One phase needs a conductor from a switch jaw to a plug-in stab: 400 A continuous, 600 V, always live. 1,000 a year.

Datum: an insulating base is the plane z = 0 and the bar hangs below it; the jaw's centre is x = y = 0. The jaw, 44 mm long in y, bolts on from below with M6 at y = ±11. Two M6 screws come down through the base at x = ±12.5, y = 33, and need threads here.

The stab's fingers bolt to two upright faces, 6.35 mm apart and centred on x = -69. The M6 bolts run along x at y = 142, z = -36 and -58. Beyond y = 153 a moulded groove, 7.55 mm wide and 51.5 mm high, centred at z = -47, can brace the end. From y = 116 on, an insulating wall stands at x = -13. The next phase's upright bar is at x = -115; keep 25.4 mm from it.

The jaw end must lie flat and the stab end stand on edge, 69 mm to the side. I cut one blank from 6.35 mm half-hard copper, which gives the stab its thickness directly, and fold it once. The inside radius is 8 mm, more than the thickness, so the copper doesn't crack.

At the jaw the bar is 38 mm wide. Its tightest section is at the two threaded holes: (38 - 12) x 6.35 = 165 mm², or 2.4 A/mm². From there it slants across at about 35 mm wide. From y = 110 on it stays left of x = -22, clear of the wall. It folds down through a 32 mm strip, 203 mm².

The upright tab is 50 mm high and ends at y = 175, so its last 22 mm sits in the groove and a fault can't swing it. To the next phase there is 39.65 mm. Because it is always live, epoxy covers everything but the joints.

The part in CadQuery (millimetres):

```python
"""Right line bar, in the whole plug's coordinates: the brief's datum is at x = 115, y = 350, z = 431."""

import cadquery as cq

T = 2
BACK = 466
TOP = 475
CEILING = TOP - T
CLEAR = 6.6
POLES, STABS = (-115, 0, 115), (-46, 0, 46)
BAR_W, BAR_T, BAR_R = 38, 6.35, 8  # width, thickness, inside bend radius
CLIP_W = 44
CLIP_BOLTS = (-11, 11)
BAR_BOLTS = (-12.5, 12.5)
STAND = 42
BASE_Z = CEILING - STAND
PIVOT_Y, SPAN = 235, 115
JAW_Y, LINE_BOLT_Y, RISER_W = PIVOT_Y + SPAN, 383, 32
STAB_Y = BACK + 26
STAB_Z = 384
TAB_W = 50

pole = POLES[2]
stab = STABS[2]
riser = 468
plan = ([(96, 393), (61, 445)], [(93, 472), (93, 460), (134, 400)])

x, w, start = stab, BAR_W / 2, JAW_Y - CLIP_W / 2
plan = [(pole - w, start), *plan[0], (stab + 15, riser + RISER_W), (stab + 27, riser + RISER_W), *plan[1], (pole + w, start)]

bar = cq.Workplane("XY", origin=(0, 0, BASE_Z - BAR_T)).polyline(plan).close().extrude(BAR_T)

# Sheet that is bent down from the bar to the tab
inside, outside = x + BAR_T / 2, x - BAR_T / 2
bend_x, bend_z = inside + BAR_R, BASE_Z - BAR_T - BAR_R
bend = (
    cq.Workplane("XZ", origin=(0, riser, 0))
    .moveTo(x + 20, BASE_Z)
    .lineTo(bend_x, BASE_Z)
    .tangentArcPoint((outside, bend_z), relative=False)
    .lineTo(outside, STAB_Z)
    .lineTo(inside, STAB_Z)
    .lineTo(inside, bend_z)
    .tangentArcPoint((bend_x, BASE_Z - BAR_T), relative=False)
    .lineTo(x + 20, BASE_Z - BAR_T)
    .close()
    .extrude(-RISER_W)
)

tab = cq.Workplane("XY", origin=(outside, riser, STAB_Z - TAB_W / 2)).box(
    BAR_T, STAB_Y + 33 - riser, TAB_W, centered=False
)

clip_holes = cq.Workplane("XY").pushPoints([(pole, JAW_Y + v) for v in CLIP_BOLTS]).circle(CLEAR / 2).extrude(TOP)
line_holes = cq.Workplane("XY").pushPoints([(pole + u, LINE_BOLT_Y) for u in BAR_BOLTS]).circle(6 / 2).extrude(TOP)
tab_holes = cq.Workplane("YZ").pushPoints([(STAB_Y, STAB_Z + v) for v in CLIP_BOLTS]).circle(CLEAR / 2).extrude(2 * x)

result = bar.union(bend).union(tab).cut(clip_holes).cut(line_holes).cut(tab_holes)
```
